The second stage of our cryogenic refrigerator stores cold in a column of bismuth shot, 0.25 mm in diameter. The shot shakes with the displacer that holds it, 72 cycles a minute, and settles with time. We need a pad on top of the column that keeps every ball in while helium flows through it both ways.

The column stands in a plain 17 mm bore. Measured from its top, the bore stays plain for 5 mm and then widens into a thread relief. A rigid porous disc, 17 × 2 mm, lies on the pad. Behind it a spring presses with 47 N and loses 7.9 N for each millimetre that the shot settles. The pad has to follow that movement without opening a gap at its edge.

It works near 80 K in clean, dry helium at 6 to 20 bar, and nothing may come loose and travel with the gas. 600 a year.

The pad must be porous, soft and tight at its edge. Pressed wool felt is all three. Rubber would turn hard near 80 K and would block the helium.

It is a plain disc of 17.5 mm for a 17 mm bore. The extra 0.25 mm a side keeps the felt pressed against the wall. The rigid disc above needs some clearance to slide, and a gap of 0.25 mm would be enough for a ball to escape.

The spring's 47 N spreads over 227 mm², about 0.2 MPa, so the felt stays down on the shot. As the column settles, the pad slides after it down the plain bore.

It is 2 mm thick. With the 2 mm disc on top, the stack takes 4 of the 5 mm of plain bore, so neither edge reaches the thread relief, where shot could get round.

The disc is simply cut from sheet. It needs no holes, because gas passes through the felt itself.

The part in FreeCAD (millimetres):

```python
"""Felt pad. Tight in the displacer's bore, it follows the shot as a spring keeps that packed."""

import FreeCAD as App
import Part
from FreeCAD import Vector

FELT_D = 17.5
FELT_T = 2

result = Part.makeCylinder(FELT_D / 2, FELT_T, Vector(0, 0, 0))
Part.show(result)
```
